- Stands a stepper motor off a small mill's frame, in line with a lead screw.
- Datum: frame face and screw axis; distances along the axis (mm).
- Motor: NEMA 23, 0.7 kg, 56 long, four holes on a 47.14 square, pilot 38.1. Its face is at 50, behind an 8 thick spacer with the same hole pattern.
- Four M4 bolts run from the motor through to the frame.
- Coupling: 19 across, from 13 to 38, with set screws at 17 and 34 that a key must reach from the side.
- Around the axis, a pad 36 square and 3 thick lies on the frame.
- Room: 62 square.
- Torque: 0.47 N m. The motor runs warm, at about half its rated current.
- Two a year, with no money for tooling.

This is a spacer with a window: it keeps the motor square to the screw and leaves the coupling open to a hexagon key. Two pieces a year suit filament printing, and PETG stands a warm motor better than PLA.

Four pillars, 9.6 mm across, stand on the bolt pattern. They are as thick as the 57 mm square flange allows without overhanging it. The gaps between them are 37.5 mm, and both set screws lie below the flange, which begins at 37 mm.

The M4 bolts run inside the pillars. They take the tension, and the plastic is only pressed. The torque adds just 470 / (4 x 33) = 3.6 N per pillar.

The flange is 5 mm thick with a 38.4 mm hole that the coupling enters freely. Height is 42 mm, to meet the spacer. It prints flange down, without supports. PETG creeps under steady pressure, so the bolts need checking after the first weeks.

CAD program (build123d, mm):

```python
"""Motor mount."""

from build123d import *

MOTOR_PITCH = 47.14
MOTOR_PILOT = 38.1
MOUNT_W = 57
MOUNT_H = 42
MOUNT_T = 5
MOUNT_PILLAR_D = 10
SIDES = (1, -1)


def square(across, along=None):
    """The four corners of a hole pattern."""
    return [(i * across / 2, j * (along or across) / 2) for i in SIDES for j in SIDES]


def motor_face_sketch():
    """NEMA 23 face."""
    with BuildSketch() as sketch:
        RectangleRounded(MOUNT_W, MOUNT_W, 2)
        Circle((MOTOR_PILOT + 0.3) / 2, mode=Mode.SUBTRACT)
        with Locations(*square(MOTOR_PITCH)):
            Circle(4.5 / 2, mode=Mode.SUBTRACT)
    return sketch.sketch


with BuildPart() as part:
    extrude(motor_face_sketch().moved(Pos(0, 0, MOUNT_H)), -MOUNT_T)
    with BuildSketch():
        with Locations(*square(MOTOR_PITCH)):
            Circle(MOUNT_PILLAR_D / 2 - 0.2)
            Circle(4.5 / 2, mode=Mode.SUBTRACT)
    extrude(amount=MOUNT_H - MOUNT_T)

result = part.part
```
